The top deck of a research drone carries its flight electronics above the batteries. Origin at its centre, x aft, mm.

It rests on six M3 pillars at (±12.5, ±75) and (±47, 0). Four rubber dampers snap into it at (±46, ±20); their necks are 6 mm across and grip a 2 mm edge. An antenna mast's foot takes M2.5 screws at (-14, 44) and (6, 44).

Taped on top are a radio, 52 x 26 mm at (-20, -46), a receiver, 36 x 22 mm at (32, 44), a converter, 28 x 18 mm at (-38, 42), and a 12 mm switch at (38, -44). In all it carries about 0.15 kg, at up to three times its weight. A satellite receiver and two radio links work close by, so don't shield them. Five a year.

Don't shield the radios: that rules out metal and carbon sheet. Phenolic laminate is transparent to them and insulates under taped electronics. The dampers fix the thickness at 2 mm, and at about 5 N over six pillars that is plenty. I rout the plate in one setting.

The taped units need a field about 112 x 120 mm. Beyond y = ±60 only the outer pillars remain, so the plate narrows there to a tongue at each side, from 52 down to 34 mm wide, and ends at y = ±80. That leaves 3.3 mm of material outside the pillar holes.

A window of 64 x 36 mm opens the middle, where nothing is mounted directly, and saves about 6 g high on the aircraft. It stops 13 mm short of the damper holes, so their edges stay firm. Its 8 mm corner radii suit the router.

The model, in CadQuery:

```python
"""Deck."""

import cadquery as cq

SHEET = 2                                   # the plate's thickness
M25_CLEAR = 2.7
M3_CLEAR = 3.4
PILLARS = [(x, y) for x in (-12.5, 12.5) for y in (-75, 75)] + [(-47, 0), (47, 0)]
DECK_EDGE = [(56, 52), (50, 60), (26, 60), (17, 80)]
DAMPERS = [(x, y) for x in (-46, 46) for y in (-20, 20)]
DAMPER_NECK = 6
MAST_AT = (-4, 44)
MAST_PITCH = 20


def halves(points):
    """A whole outline from its half above the x axis."""
    return points + [(x, -y) for x, y in reversed(points)]


def quarters(points):
    """A whole outline from its first quarter."""
    return halves(points + [(-x, y) for x, y in reversed(points)])


MAST_POSTS = [(MAST_AT[0] + s * MAST_PITCH / 2, MAST_AT[1]) for s in (-1, 1)]

window = cq.Workplane("XY").rect(64, 36).extrude(SHEET).edges("|Z").fillet(8)

result = (
    cq.Workplane("XY")
    .polyline(quarters(DECK_EDGE)).close()
    .extrude(SHEET)
    .edges("|Z").fillet(3)
    .cut(window)
    .faces(">Z").workplane(origin=(0, 0, 0))
    .pushPoints(PILLARS).hole(M3_CLEAR)
    .pushPoints(DAMPERS).hole(DAMPER_NECK)
    .pushPoints(MAST_POSTS).hole(M25_CLEAR)
)
```
